When a magnet piston is driven back, it should land on something softer than the steel cap behind it. Distances start at the cap's front end and go rearward.

The cap has a seat of 7.8 mm diameter, widened to 8.4 mm between 1.8 and 2.5 mm, where it ends. A 5 mm pocket continues from there; a 4.5 mm screw head on the piston enters it and must stay free. The piston's flat hub, 7.2 mm across, has to stop at 0.6 mm. Metal would meet metal 0.5 mm later.

Thrust is up to 181 N. When the piston is to leave again, air arriving round the hub must reach the middle of it at once. The piece must stay in its seat without help and be replaceable by hand. Conditions are greased air at -10 to 60 °C, with 20 landings a minute. Make 3,000 a year.

A ring fits the space: 7.8 mm outside, 5 mm inside to clear the screw head, and 1.9 mm thick so that its front lies at 0.6 mm. A bead of 8.4 mm, 0.7 mm thick, snaps into the widened end of the seat. It passes the 7.8 mm opening with 0.3 mm of squeeze a side, eased by a chamfer, so it needs no glue and can be pulled out.

Four vents, 1 mm wide and 0.3 mm deep, cross the front face. Without them the hub could seal on the ring and keep air from its own centre. They leave 16.7 mm² under the hub, so 181 N gives 10.8 MPa. That is a firm load for rubber, so I choose TPU of 95 Shore A.

The shape is injection moulded round a core pin, with the parting line under the bead.

The model, in FreeCAD:

```python
"""Rear damper. Its front face is at z = 0, which lies 0.6 mm behind the cap's front end; z points rearward."""

import FreeCAD as App
import Part
from FreeCAD import Vector

LEAD = 0.3  # lead-in chamfer
HEAD_POCKET_D = 5
BUFFER_D, BUFFER_BEAD_D, BUFFER_T, BEAD_T = 7.8, 8.4, 1.9, 0.7
VENTS, VENT_W, VENT_DEPTH = 4, 1, 0.3

bead = BUFFER_T - BEAD_T
damper = Part.makeCylinder(BUFFER_D / 2, bead).multiFuse([
    Part.makeCylinder(BUFFER_BEAD_D / 2, BEAD_T - LEAD, Vector(0, 0, bead)),
    Part.makeCone(BUFFER_BEAD_D / 2, BUFFER_BEAD_D / 2 - LEAD, LEAD, Vector(0, 0, BUFFER_T - LEAD)),
])
damper = damper.cut(Part.makeCylinder(HEAD_POCKET_D / 2, BUFFER_T)).removeSplitter()

# Vents let the air round the hub reach the middle of the parked piston
vent_l = BUFFER_BEAD_D - HEAD_POCKET_D
vent = Part.makeBox(vent_l, VENT_W, VENT_DEPTH, Vector((BUFFER_D - vent_l) / 2, -VENT_W / 2, 0))
for i in range(VENTS):
    damper = damper.cut(vent.rotated(Vector(0, 0, 0), Vector(0, 0, 1), i * 360 / VENTS))

result = damper.removeSplitter()
Part.show(result)
```
